- Fixed part of a drone's outrunner motor: carries the stator and both bearings.
- Datum: centre of its underside; z up, x outward along the arm.
- Below: a mount 82 mm wide across the arm and 92 mm long, with M4 clearance holes at x ±22, y ±36. A 5 mm dowel at x 26 stands 4 mm up. Along the middle of the mount's top runs a channel 26 mm wide and 6 mm deep, open at both ends.
- Stator: 44 mm bore, 22 mm high, underside at z 16; windings hang to z 11.5.
- Bearings: two 6003 (17 × 35 × 10 mm), undersides at z 9 and z 33. A wave spring, 1.5 mm high when fitted, preloads the upper one from below.
- Rotor: its 126 mm rim turns at z 10. A flange turns 0.6 mm above the upper bearing's top.
- Three 7 mm leads arrive side by side from -x and rise to the windings near x -44.
- Loads: 420 N lift, pushing the lower bearing's outer ring upward; torque to 28 N m.
- Cooling air must enter from below.
- 1,200 a year; spray and dust.

Bearings, stator and rotor must share one axis, so the base is mainly a turned part. 6061 also leads the stator's heat down into the mount.

The lower bearing goes in from below, against a shoulder 2 mm wide. Lift presses it there at 420 N / 206 mm² = 2 MPa, so no ring or glue holds the aircraft up. Its seat is 34.98 mm for a press fit. The upper seat is 35.03 mm, so that this bearing can slide on its spring.

The tower is 44 mm outside, which leaves 4.5 mm of wall round the upper bearing. A 50 mm step sets the stator's height.

The flange is 116 mm across and 7 mm thick, and stays 3 mm below the turning rim. Six 12 mm holes at a radius of 49 mm let air in beside the mount, and an 18 mm hole adds to them. A 23 mm wide slot takes the three leads side by side.

The part in build123d (millimetres):

```python
"""Motor base. z = 0 is the axis of the arm's tube, 30 mm below the base's underside; the saddle is the mount between them."""

import math
from collections import namedtuple
from build123d import *

MILL_R = 6.6
TUBE_D = 40
TUBE_WALL = 2
SADDLE_TOP = 30
BASE_SCREWS, BASE_TOP, BASE_D, TOWER_D = (22, 36), 37, 116, 44
DOWEL_X = 26
DOWEL_D = 5
DOWEL_L = 16
STATOR_Z = 46
BEARING_D = 35
BEARING_W = 10
BEARING_ZS = (39, 63)
PRELOAD_GAP = 1.5
Bore = namedtuple("Bore", "at along d depth tap ream flat lead pitch", defaults=(0, False, False, 0, None))
PITCH = {3: 0.5, 4: 0.7, 5: 0.8, 6: 1.0, 8: 1.25, 24: 2.0}
UP = (0, 0, 1)


def sin(angle):
    return math.sin(math.radians(angle))


def cos(angle):
    return math.cos(math.radians(angle))


def drilled(bores):
    """Cuts holes with their drill points. A tapped one has its thread's diameter for the length "tap"."""
    for b in bores:
        r = (b.d - (b.pitch or PITCH[b.d]) if b.tap else b.d) / 2
        wall = [(b.d / 2, -0.01), (b.d / 2, b.tap), (r, b.tap)] if 0 < b.tap < b.depth else [(b.d / 2, -0.01)]
        r = wall[-1][0]
        if b.lead:
            wall[:1] = [(b.d / 2 + b.lead, -0.01), (b.d / 2, b.lead)]
        tip = 0 if b.flat else r * math.tan(math.radians(31))
        section = Wire.make_polygon([(x, 0, z) for x, z in [(0, -0.01), *wall, (r, b.depth), (0, b.depth + tip)]])
        add(Plane(origin=b.at, z_dir=b.along) * Solid.revolve(Face(section), 360, Axis.Z), mode=Mode.SUBTRACT)


def outline(points, plane=Plane.XY):
    """A closed sketch through (x, y) or (x, y, corner radius)."""
    with BuildSketch() as sketch:
        Polygon(*[p[:2] for p in points], align=None)
        for p in points:
            if len(p) > 2:
                fillet(sketch.vertices().sort_by_distance((p[0], p[1], 0))[0], p[2])
    face = sketch.face()
    return plane * (face if face.normal_at().Z > 0 else -face)


def turned(profile):
    """Revolves (radius, z) points about z."""
    revolve(outline(profile, Plane.XZ), Axis.Z)


def prism(face, z0, z1, draft=0):
    """A flat outline raised from z0 to z1, narrowing toward z1 by its draft."""
    face = Pos(0, 0, z0) * face
    face = face if face.normal_at().Z * (z1 - z0) > 0 else -face
    return Solid.extrude_taper(face, (0, 0, z1 - z0), draft) if draft else Solid.extrude(face, (0, 0, z1 - z0))


def rounded(x, y, r):
    """A rectangle about the origin with round corners."""
    return outline([(x / 2, -y / 2, r), (x / 2, y / 2, r), (-x / 2, y / 2, r), (-x / 2, -y / 2, r)])


def grid(x, y, centre=0):
    return [(centre + i * x, j * y) for i in (-1, 1) for j in (-1, 1)]


def shaft_end(r, z, way_in, c=0.5):
    """A chamfered end of a turned profile."""
    return [(r - c, z), (r, z + way_in * c)][::way_in]


def hollow_turning(outside, inside, holes=()):
    with BuildPart() as piece:
        turned([*outside, *inside[::-1]])
        drilled(holes)
    return piece.part


DOWEL_Z = TUBE_D / 2 - TUBE_WALL  # the dowel clocks the saddle on the tube, and the motor on the saddle
TOWER_TOP, SPRING_Z, SEAT_R, SLIDE_R = BEARING_ZS[1] + BEARING_W, BEARING_ZS[1] - PRELOAD_GAP, BEARING_D / 2 - 0.01, BEARING_D / 2 + 0.015
BASE_OUTSIDE = [*shaft_end(BASE_D / 2, SADDLE_TOP, 1, 2), *shaft_end(BASE_D / 2, BASE_TOP, -1), (25, BASE_TOP), (25, STATOR_Z), (TOWER_D / 2 - 0.02, STATOR_Z),
                *shaft_end(TOWER_D / 2 - 0.02, TOWER_TOP, -1)]
BASE_INSIDE = [(SEAT_R + 1.5, SADDLE_TOP), (SEAT_R + 1, SADDLE_TOP + 0.5), (SEAT_R + 1, BEARING_ZS[0] - 1), (SEAT_R, BEARING_ZS[0]), (SEAT_R, BEARING_ZS[0] + BEARING_W),
               (15.5, BEARING_ZS[0] + BEARING_W), (15.5, SPRING_Z), (SLIDE_R, SPRING_Z), (SLIDE_R, TOWER_TOP - 0.5), (SLIDE_R + 0.5, TOWER_TOP)]
BASE_HOLES = [*[Bore((x, y, SADDLE_TOP), UP, 4, 9, 9) for x, y in grid(*BASE_SCREWS)],
              *[Bore((49 * cos(a), j * 49 * sin(a), SADDLE_TOP), UP, 12, 8) for j in (-1, 1) for a in (73, 90, 107)],  # air comes in beside the saddle
              Bore((45, 0, SADDLE_TOP), UP, 18, 8), Bore((DOWEL_X, 0, SADDLE_TOP), UP, DOWEL_D + 0.1, DOWEL_Z + DOWEL_L - SADDLE_TOP + 0.6)]


def lead_slot():
    return Pos(-BASE_D / 2 + 4, 0) * rounded(48, 23, MILL_R)


with BuildPart() as base:
    add(hollow_turning(BASE_OUTSIDE, BASE_INSIDE, BASE_HOLES))
    add(prism(lead_slot(), SADDLE_TOP - 1, BASE_TOP + 1), mode=Mode.SUBTRACT)

result = base.part
```
